Design the wheel that takes 0.48 N m at stall in a servo's third reduction stage and hands it to a pinion on the same axis. The pinion enters from below: ten teeth of module 0.5, profile shift +0.4, cut down to 5.4 mm across over a 4.15 mm root, with full-size teeth as a shoulder at the wheel's underside, which is zero. A driving pinion of 10 teeth, module 0.4, shift +0.4, 20 degree pressure angle, meshes on 8.6 mm centres at 3.3 to 1, with teeth from -0.45 to 2.1 mm. A fixed bush flange lies at 2.35 mm, and the cover's walls stand 7.1 mm from the axis. The output gear's hub, 6.5 mm across, turns beside the wheel on 10.25 mm centres. Speed is up to 344 rpm, in grease, and the yearly number is 20,000.

Torque this high shouldn't depend on friction in a short press fit, so the pinion's own teeth drive the wheel. The hole is a 4.5 mm circle with ten notches that reach 5.385 mm, made with a broach. The notches are 0.015 mm tight on the ground tips, which centres the wheel, and just clear of the flanks. Their straight sides cut across the involute, so each notch is 0.04 mm wider than the pinion's tooth. With only 0.01 mm they would be up to 0.007 mm tight on each flank, and the lands between them would foul the pinion's round roots by about 0.009 mm; the extra 0.03 mm leaves about 0.007 mm free at each flank and 0.004 mm at the roots. The floors are round at 5.385 mm, as flat ones would stand up to 0.008 mm inside that circle and double the press there. At stall each tooth takes about 19 N over 0.44 x 1.67 mm, the mean length left by the mouth's bevel, or 26 MPa.

A single cone, 5.6 mm wide at the underside, centres the stub and bevels all ten notches.

The ratio gives 33 teeth. With a shift of -0.35 the tips measure 13.72 mm and clear the walls by about 0.25 mm and the output gear's hub by 0.14 mm. The face is 2 mm wide, inside the driving teeth, and leaves 0.35 mm below the bush. The wheel is 16MnCr5, case-hardened after broaching and hobbing.

The model, in FreeCAD:

```python
"""Third wheel."""

import math
import FreeCAD as App
import Part
from FreeCAD import Vector

WHEEL_3 = (0.4, 33, -0.35)
PINION_3 = (0.5, 10, 0.4)
PRESSURE_ANGLE = 20
PINION_THINNING, WHEEL_THINNING = 0.01, 0.03  # backlash
FACE_3 = 2
PRESS_3 = 0.015
STAR_PLAY = 0.04  # the notches' straight sides, which cut across the involute, take up part of it
STAR_MOUTH = 5.6
STUB_3 = (5.4, 4.5, 4)


def tan(degrees):
    return math.tan(math.radians(degrees))


def polar(radius, degrees):
    return Vector(radius * math.cos(math.radians(degrees)), radius * math.sin(math.radians(degrees)), 0)


def tip_d(gear):
    module, teeth, shift = gear
    return module * (teeth + 2 + 2 * shift)


def root_d(gear):
    module, teeth, shift = gear
    return module * (teeth - 2.5 + 2 * shift)


def base_d(gear):
    return gear[0] * gear[1] * math.cos(math.radians(PRESSURE_ANGLE))


def half_tooth(gear, radius, thinning):
    """Half the angle that a tooth takes up at this radius."""
    module, teeth, shift = gear
    involute = lambda angle: math.tan(angle) - angle
    at_pitch = (math.pi / 2 + 2 * shift * tan(PRESSURE_ANGLE) - thinning / module) / teeth
    return math.degrees(at_pitch + involute(math.radians(PRESSURE_ANGLE)) - involute(math.acos(min(base_d(gear) / 2 / radius, 1))))


def spline(points):
    curve = Part.BSplineCurve()
    curve.interpolate(points)
    return curve.toShape()


def gear_outline(gear, thinning):
    """Involute teeth with round roots, one tooth on +x."""
    module, teeth, _ = gear
    tip, root, pitch = tip_d(gear) / 2, root_d(gear) / 2, 360 / teeth
    foot = max(base_d(gear) / 2, root + 0.3 * module)
    flank = [(r, half_tooth(gear, r, thinning)) for r in (foot + (tip - foot) * k / 4 for k in range(5))]
    edges = []
    for at in (k * pitch for k in range(teeth)):
        rising, falling = [polar(r, at - a) for r, a in flank], [polar(r, at + a) for r, a in flank[::-1]]
        edges += [
            spline(rising),
            Part.Arc(rising[-1], polar(tip, at), falling[0]).toShape(),
            spline(falling),
            Part.Arc(falling[-1], polar(root, at + pitch / 2), polar(foot, at + pitch - flank[0][1])).toShape(),
        ]
    return Part.Face(Part.Wire(edges))


def star_corners(pinion, stub):
    """The broach's teeth: the pinion's, with straight sides just clear of its flanks, drawn past the floors that a circle cuts round."""
    inner, outer = stub[1] / 2 - 0.03, (stub[0] - PRESS_3) / 2
    past = outer + 0.03
    side = [(r, half_tooth(pinion, r, PINION_THINNING - STAR_PLAY)) for r in (inner, (inner + outer) / 2, past)]
    tooth = [*((r, -a) for r, a in side), (past, 0), *side[::-1]]
    return [polar(r, k * 360 / pinion[1] + a) for k in range(pinion[1]) for r, a in tooth]


wheel = gear_outline(WHEEL_3, WHEEL_THINNING).extrude(Vector(0, 0, FACE_3))

corners = star_corners(PINION_3, STUB_3)
star = Part.Face(Part.makePolygon(corners + corners[:1])).extrude(Vector(0, 0, FACE_3))
floors = Part.makeCylinder((STUB_3[0] - PRESS_3) / 2, FACE_3)  # round floors, tight on the ground tips
floors.rotate(Vector(0, 0, 0), Vector(0, 0, 1), 180 / PINION_3[1])  # its seam falls between two teeth
wheel = wheel.cut(star.common(floors))
wheel = wheel.cut(Part.makeCylinder(STUB_3[1] / 2, FACE_3))

# one cone centres the stub and bevels all the star's teeth
wheel = wheel.cut(Part.makeCone(STAR_MOUTH / 2, STUB_3[1] / 2, (STAR_MOUTH - STUB_3[1]) / 2))

result = wheel
Part.show(result)
```
